Two legs of a drone's landing gear splay outward, and a level bar keeps them from spreading. It's also the stop for an arm that folds down against its middle.

Measured from the bar's middle:
- The leg axes cross the bar's axis at ±240.5 mm.
- At each end a clamp with a 22 mm seat holds the bar, from 15 to 54 mm inside the crossing point.
- An M4 bolt passes level through bar and clamp, 40 mm inside the crossing point.
- Pull in a 2 g landing: about 160 N.
- The folded arm presses on the middle with up to 70 N on rough tracks.
- Mist, mud, rinsing; keep it light. 4,000 a year.

Straight, light and round: this is plain tube. I take 6061-T6, 22 x 1.5 mm, sawn to 451 mm so that it fills both clamp seats.

The folded arm loads it most. In the middle of a 481 mm span, 70 N gives 8.4 N m, and on a section modulus of 464 mm³ that's 18 MPa. The landing pull matters less: at the bolt holes 84 mm² is left, which carries 160 N at 1.9 MPa, and the bolt presses on the walls with 13 MPa.

Both 4.2 mm holes are drilled through in one jig, 25 mm from the ends and parallel to each other. Their distance sets how far apart the legs stand. Paint protects the outside.

The model, in FreeCAD:

```python
"""Crossbar."""

import math
import FreeCAD as App
import Part
from FreeCAD import Vector

FLOOR_Z = 556
LEG_TOP_X = 143
LEG_D = 22
GEAR_WALL = 1.5
LEG_SPLAY = 15
CROSSBAR_Z = 192
TEE_SEAT = 15
TEE_BOLT = 40


def sin(a):
    return math.sin(math.radians(a))


def cos(a):
    return math.cos(math.radians(a))


LEG_TO_CROSSBAR = (FLOOR_Z - CROSSBAR_Z) / cos(LEG_SPLAY)
CROSSBAR_HALF = LEG_TOP_X + LEG_TO_CROSSBAR * sin(LEG_SPLAY) - TEE_SEAT


def stock_tube(d, wall, length, holes=()):
    """A length of tube along z from 0, with cross holes (height, drill) along y."""
    tube = Part.makeCylinder(d / 2, length)
    tube = tube.cut(Part.makeCylinder(d / 2 - wall, length + 2, Vector(0, 0, -1)))
    for z, size in holes:
        tube = tube.cut(Part.makeCylinder(size / 2, d + 2, Vector(0, d / 2 + 1, z), Vector(0, -1, 0)))
    return tube


CROSSBAR_TUBE = (LEG_D, GEAR_WALL, 2 * CROSSBAR_HALF, [(TEE_BOLT - TEE_SEAT, 4.2), (2 * CROSSBAR_HALF - TEE_BOLT + TEE_SEAT, 4.2)])

result = stock_tube(*CROSSBAR_TUBE)
Part.show(result)
```
